Carrier for a robot's mop cloth, clipped by hand under the rear water tank. Datum: robot's centre on the floor, y forward.

Tank: underside z 6.2, front y −57.5, sides x ±108, rear radius 153.5. Side rails reach x ±109.7, y −71 to −65, z 6.2 to 7.7. A catch bar, 14 wide, y −147.5 to −146, hangs to z 5.5, with a pocket ahead of it. Two rear tongues, |x| 16 to 34, reach radius 156, z 6.2 to 7.8.

The cloth hangs on hook tape whose top is at z 3.5. Water drips at (±89, −50.3) and must spread across the cloth. A sensor needs a 6 × 1.5 mm magnet at (100, −49.5). The chassis is at z 10; stay inside radius 160.

Door sills must be led under the cloth and may push back with 24 N. 200,000 a year.

Between tape and tank there are only 2.7 mm, so the holder is a 1.8 mm ABS plate with low ribs that bear on the tank and keep the cloth flat.

It is laid on a little behind its place and pushed forward. Lips then reach 1.5 mm inward over the rails, and windows in two rear finger tabs take the tank's tongues. A tongue cut from the plate snaps into the pocket ahead of the catch bar with a 1 mm barb. Bending it by 1 mm over some 21 mm strains it about 0.6 %, fine for repeated use. The barb's square shoulder, 10 mm wide, takes a sill's 24 N at 2.4 MPa. A tab behind it releases the catch.

Two skis slope from z 1.2 up to 9.0 ahead of the cloth, where they end in a blunt tip 0.7 mm high, and lift the tail over sills. Channels 0.6 mm deep lead each drip to two holes; the farther one is larger, 2.4 mm against 1.6 mm. Moulding blades through the plate's windows form the lips without slides. The ribs at x ±85 start at y −64, where they clear the channels by 0.45 mm. From y −62, where the inner ribs start, their inner front corners would overhang the channels by 0.6 mm, an undercut that a straight pull cannot free.

The model, in FreeCAD:

```python
"""Mop holder."""

import math
import FreeCAD as App
import Part
from FreeCAD import Vector

DRAFT, DEEP_DRAFT, DEEP = 1.0, 0.6, 20  # degrees; faces deeper than DEEP take the smaller draft
THIN_WALL = 1.8
RIB = 1.4
GLUE_GAP = 0.1
RADIUS = 160
TANK_X = 108
TANK_R = 153.5
TANK_Z = 6.2
OUTLET_AT = (89, -50.3)
TAPE_Z = 3
TAPE_T = 0.5
MOP_X, MOP_R, MOP_Y, MOP_EAR_Y = 111.6, 155.6, -56.5, -45
MOP_TAB_X, MOP_TAB_Z, MOP_LIP_Y, MOP_CATCH_Y = (8, 42), 17.5, (-80, -62), -146
TONGUE_X = (16, 34)
TONGUE_T = 1.6
MOP_BARB = 1
RELEASE_Y = -159.5
SKI_X, SKI_TIP, SKI_HEEL_Z = 98.5, (-31, 9.7), 1.2  # skis lead a sill under the cloth
DRIP_Y, DRIP_HOLES, CHANNEL = -70, [(78, 1.6), (36, 2.4)], (2.4, 0.6)  # x and diameter; width and depth of the water's channels
MOP_MAGNET_AT = (100, -49.5)
MOP_MAGNET_Z = 4.7


def polar(radius, angle, centre=(0, 0)):
    return centre[0] + radius * math.cos(math.radians(angle)), centre[1] + radius * math.sin(math.radians(angle))


def draft_of(depth):
    return DEEP_DRAFT if abs(depth) > DEEP else DRAFT


def lean(depth):
    return abs(depth) * math.tan(math.radians(draft_of(depth)))


def upright(shape):
    """The vertical edges of a straight extrusion."""
    return [e for e in shape.Edges if len(e.Vertexes) == 2 and abs(e.Vertexes[0].Z - e.Vertexes[1].Z) > 0.1]


def block(xs, ys, z0, z1, taper=-1):
    """A rib, pad or pocket from its root at z0 up to z1, where it has the sizes given: taper -1 widens toward the root, 1 narrows, 0 keeps it straight."""
    (x0, x1), (y0, y1) = sorted(xs), sorted(ys)
    if not taper:
        return Part.makeBox(x1 - x0, y1 - y0, z1 - z0, Vector(x0, y0, z0))
    by = -taper * lean(z1 - z0)
    # a wedge tapers along y, so it is drawn lying down and then stood up
    wedge = Part.makeWedge(x0 - by, z0, -y1 - by, -y1, x0, x1 + by, z1, -y0 + by, -y0, x1)
    return wedge.rotated(Vector(0, 0, 0), Vector(1, 0, 0), 90)


def post(point, z0, z1, d):
    """A round post with draft, from its root at z0 to the diameter d at z1."""
    return Part.makeCone(d / 2 + lean(z1 - z0), d / 2, z1 - z0, Vector(*point, z0))


def rod(point, z0, z1, d):
    return Part.makeCylinder(d / 2, z1 - z0, Vector(*point, z0))


def turned(profile, start=0, end=360):
    """Revolves a profile of (radius, z) about z."""
    points = [Vector(r, 0, z) for r, z in profile]
    section = Part.Face(Part.makePolygon(points + points[:1]))
    solid = section.revolve(Vector(0, 0, 0), Vector(0, 0, 1), end - start)
    return solid.rotated(Vector(0, 0, 0), Vector(0, 0, 1), start)


def across(profile, xs):
    """Extrudes a profile of (y, z) along x."""
    points = [Vector(xs[0], y, z) for y, z in profile]
    return Part.Face(Part.makePolygon(points + points[:1])).extrude(Vector(xs[1] - xs[0], 0, 0))


def span(size, middle=0):
    return middle - size / 2, middle + size / 2


def grown(limits, by):
    return limits[0] - by, limits[1] + by


def wrap(circles, z):
    """The outline drawn taut round circles (x, y, r), listed anticlockwise."""
    normals = [math.degrees(math.atan2(b[1] - a[1], b[0] - a[0]) - math.acos((a[2] - b[2]) / math.dist(a[:2], b[:2]))) for a, b in zip(circles, circles[1:] + circles[:1])]
    edges = []
    for k, here in enumerate(circles):
        ahead, first, last = circles[(k + 1) % len(circles)], normals[k - 1], normals[k]
        arc = [Vector(*polar(here[2], first + (last - first) % 360 * part, here), z) for part in (0, 0.5, 1)]
        edges.append(Part.Arc(*arc).toShape())
        edges.append(Part.LineSegment(arc[2], Vector(*polar(ahead[2], last, ahead), z)).toShape())
    return Part.Face(Part.Wire(edges))


def mop_plate(z0, z1):
    """The shape of cloth and holder: two ears in front, short sides, slants and a round back."""
    back = polar(MOP_R, -66)
    side = [back, (MOP_X, -86), (MOP_X, MOP_EAR_Y), (83.5, MOP_EAR_Y), (72, MOP_Y)]
    points = [Vector(x, y, z0) for x, y in side + [(-x, y) for x, y in side[::-1]]]
    edges = [Part.LineSegment(a, b).toShape() for a, b in zip(points, points[1:])]
    edges.append(Part.Arc(points[-1], Vector(0, -MOP_R, z0), points[0]).toShape())
    plate = Part.Face(Part.Wire(edges)).extrude(Vector(0, 0, z1 - z0))
    return plate.makeFillet(4, upright(plate))


HOLDER_Z = (TAPE_Z + TAPE_T, TAPE_Z + TAPE_T + THIN_WALL)
SKI = [(MOP_EAR_Y + 0.3, SKI_HEEL_Z), (MOP_EAR_Y + 1.3, SKI_HEEL_Z), (SKI_TIP[0], SKI_TIP[1] - 0.7), SKI_TIP, (SKI_TIP[0] - 4, SKI_TIP[1]),
       (MOP_EAR_Y - 1, HOLDER_Z[1] + 0.7), (MOP_EAR_Y - 1, HOLDER_Z[0]), (MOP_EAR_Y + 0.3, HOLDER_Z[0])]


def tongue_window(side):
    window = turned([(TANK_R - 0.1, 0), (RADIUS, 0), (RADIUS, TANK_Z + TONGUE_T + 0.1), (TANK_R - 0.1, TANK_Z + TONGUE_T + 0.1)], start=240, end=300)
    return window.common(block([side * x for x in grown(TONGUE_X, 0.3)], (-170, -130), 0, 10))


low, high = HOLDER_Z
rail_top, rail_x, barb = TANK_Z + 1.6, TANK_X + 1.9, TANK_Z - 0.7 + MOP_BARB
holder = mop_plate(low, high)
added, removed = [], []
for side in (1, -1):
    added.append(block((side * rail_x, side * MOP_X), (MOP_LIP_Y[0] - 2, MOP_LIP_Y[1] + 4), high - 0.5, rail_top + 1.4, taper=1))
    added.append(block((side * (TANK_X + 0.2), side * (rail_x + 0.5)), MOP_LIP_Y, rail_top, rail_top + 1.4, taper=0))  # lips over the tank's rails
    removed.append(block((side * (TANK_X + 0.1), side * rail_x), grown(MOP_LIP_Y, 0.1), 0, high, taper=0))
    # the two finger tabs on the tank's curved face
    tab = turned([(TANK_R + 0.05, high - 0.5), (MOP_R - 0.1, high - 0.5), (MOP_R - 0.35, MOP_TAB_Z), (TANK_R + 0.35, MOP_TAB_Z)], start=240, end=300)
    added.append(tab.common(block([side * x for x in MOP_TAB_X], (-170, -130), low, MOP_TAB_Z + 1)))
    removed.append(tongue_window(side))
    added.append(block(span(RIB, side * 85), (-108, -64), high - 0.5, TANK_Z - 0.05, taper=0))  # ribs that bear on the tank; the outer ones stay clear of the water's channels
    added.append(block(span(RIB, side * 30), (-145, -62), high - 0.5, TANK_Z - 0.05, taper=0))
    removed.append(block(span(1.2, side * 6), (-RADIUS, MOP_CATCH_Y + 22), 0, 6, taper=0))  # the latch's tongue
    ski = across(SKI, span(4, side * SKI_X))
    added.append(ski.common(block(span(1.6, side * SKI_X), (-60, -20), 0, SKI_TIP[1])))
    basin = (side * OUTLET_AT[0], OUTLET_AT[1], 3)
    first, last = [(side * x, DRIP_Y, CHANNEL[0] / 2 + 0.4) for x, _ in DRIP_HOLES]
    removed.append(wrap([basin, first], high - CHANNEL[1]).extrude(Vector(0, 0, CHANNEL[1] + 0.5)))  # a channel leads from the nozzle to two holes over the cloth
    removed.append(block((first[0], last[0]), span(CHANNEL[0], DRIP_Y), high - CHANNEL[1], high + 0.5, taper=0))
    removed.append(rod(last[:2], high - CHANNEL[1], high + 0.5, 2 * last[2]))
    for x, d in DRIP_HOLES:
        removed.append(rod((side * x, DRIP_Y), 0, high, d))
release = block(span(10), (RELEASE_Y, MOP_CATCH_Y), low, high, taper=0)  # its release tab
added.append(release.makeFillet(2, upright(release)))
added.append(across([(MOP_CATCH_Y + 0.05, high - 0.5), (MOP_CATCH_Y + 3.6, high - 0.5), (MOP_CATCH_Y + 3.6, high), (MOP_CATCH_Y + 0.6, barb), (MOP_CATCH_Y + 0.05, barb)], span(10)))
added.append(post(MOP_MAGNET_AT, high - 0.5, MOP_MAGNET_Z + 1.5, 8.4))
removed.append(rod(MOP_MAGNET_AT, MOP_MAGNET_Z, 10, 6 + GLUE_GAP))

for shape in added:
    holder = holder.fuse(shape)
holder = holder.removeSplitter()
for shape in removed:
    holder = holder.cut(shape)

result = holder.removeSplitter()
Part.show(result)
```
